A robot's torso is tilted by two push rods at the front of the waist, where guests can see them. This is the middle piece of such a rod.

- At each end it takes a bought rod end with a male M6 stud. The two ball centres must stand 100.7 mm apart.
- Each stud reaches 33 mm from its ball's centre, threaded from 12 mm on. A 3.2 mm lock nut goes on it first.
- The length must be adjustable at assembly, to level the torso.
- Load: push and pull, up to 2 kN if a motor stalls at its peak with the torso tilted backward and sideways at once.
- It must keep its look without paint, indoors, under occasional touch and cleaning.
- 1,800 pieces a year.

A round bar with a thread in each end is a lathe job. The piece is 10 mm thick and 58.7 mm long, so its ends stand 21 mm from the ball centres. That leaves room for the lock nuts and puts 12 mm of each stud into the thread, twice its diameter.

The M6 threads are 14 mm deep, which leaves 2 mm to adjust inward, and about 27 mm of solid bar stays between the two drilled ends. Both threads are right-handed, so the length is set before the rod is bolted on: half a turn of one rod end changes it by 0.5 mm.

Round the thread, 2 mm of wall makes 50 mm², and 2 kN gives 40 MPa. Strength would allow less, but the wall must stand the lock nut. Stainless 303 turns easily, and stays bright without a coating that fingers and cleaning would wear off.

The part in build123d (millimetres):

```python
"""Tilt rod."""

import math
from build123d import *

TILT_Y = 52
TILT_Z = 100
PLANES = {"X": Plane.YZ, "Y": Plane.XZ, "Z": Plane.XY}  # sketches read (y, z), (x, z) and (x, y)
WAYS = {"X": Vector(1, 0, 0), "Y": Vector(0, 1, 0), "Z": Vector(0, 0, 1)}


def way(name):
    """The unit vector of "+X", "-Y" and so on."""
    return WAYS[name[1]] * (1 if name[0] == "+" else -1)


def outline(*corners, grow=0.0):
    """A polygon through corners (u, v) or (u, v, fillet radius), grown outward by grow."""
    points, edges, ends = [Vector(c[0], c[1]) for c in corners], [], []
    hand = math.copysign(1, sum(a.cross(b).Z for a, b in zip(points, points[1:] + points[:1])))
    for k, corner in enumerate(corners):
        into, out = (points[k] - points[k - 1]).normalized(), (points[(k + 1) % len(points)] - points[k]).normalized()
        turn = math.atan2(into.cross(out).Z, into.dot(out))
        p = points[k] + Vector(into.Y + out.Y, -into.X - out.X) * (hand * grow / (1 + into.dot(out)))
        r = corner[2] + grow * math.copysign(1, turn * hand) if len(corner) > 2 else 0
        reach = r * math.tan(abs(turn) / 2)
        ends.append((p - into * reach, p + (out - into).normalized() * (r / math.cos(turn / 2) - r) if r else None, p + out * reach))
    for k, (start, middle, end) in enumerate(ends):
        if (start - ends[k - 1][2]).length > 1e-6:
            edges.append(Edge.make_line(ends[k - 1][2], start))
        if middle is not None:
            edges.append(Edge.make_three_point_arc(start, middle, end))
    return Face(Wire(edges))


def laid(sketch, axis, level):
    return sketch.moved(Location(WAYS[axis] * level) * PLANES[axis].location)


def spun(*profile):
    """A solid about Z from corners (radius, z)."""
    return Solid.revolve(laid(outline(*profile), "Y", 0), 360, Axis.Z)


def turned(*profile, mode=Mode.ADD):
    """Revolves corners (diameter, z) about Z."""
    revolve(laid(outline(*[(c[0] / 2, *c[1:]) for c in profile]), "Y", 0), Axis.Z, mode=mode)


def facing(at, out, x_dir=None):
    """A place whose Z points out."""
    return Plane(at, x_dir=way(x_dir) if x_dir else None, z_dir=way(out)).location


THREADS = {2: (0.4, 2.4, 3.8), 2.5: (0.45, 2.9, 4.5), 3: (0.5, 3.4, 5.5), 4: (0.7, 4.5, 7), 5: (0.8, 5.5, 8.5), 6: (1, 6.6, 10)}  # pitch, clearance hole, ISO 4762 head


def holes(places, *steps):
    """Stepped holes along Z of each place; steps are (diameter, from, to), from the mouth inward."""
    tool = spun((0, steps[0][1]), *[(d / 2, z) for d, *ends in steps for z in ends], (0, steps[-1][2]))
    add([tool.moved(place) for place in places], mode=Mode.SUBTRACT)


def tapped(places, d, depth, through=False):
    pitch = THREADS[d][0]
    holes(places, (d, 0, -depth), *([] if through else [(d - pitch, -depth, -depth - 2 * pitch)]))


ROD_END_D = 6
ROD_Y = 31
CRANK_R = 33
TILT_ROD = math.hypot(TILT_Z, TILT_Y - CRANK_R - ROD_Y)
ROD_SLEEVE_END = 21  # from the ball's centre

length = TILT_ROD - 2 * ROD_SLEEVE_END
with BuildPart() as rod:
    turned((0, 0), (9.2, 0), (10, 0.4), (10, length - 0.4), (9.2, length), (0, length))
    tapped([facing((0, 0, 0), "-Z"), facing((0, 0, length), "+Z")], ROD_END_D, 14)

result = rod.part
```
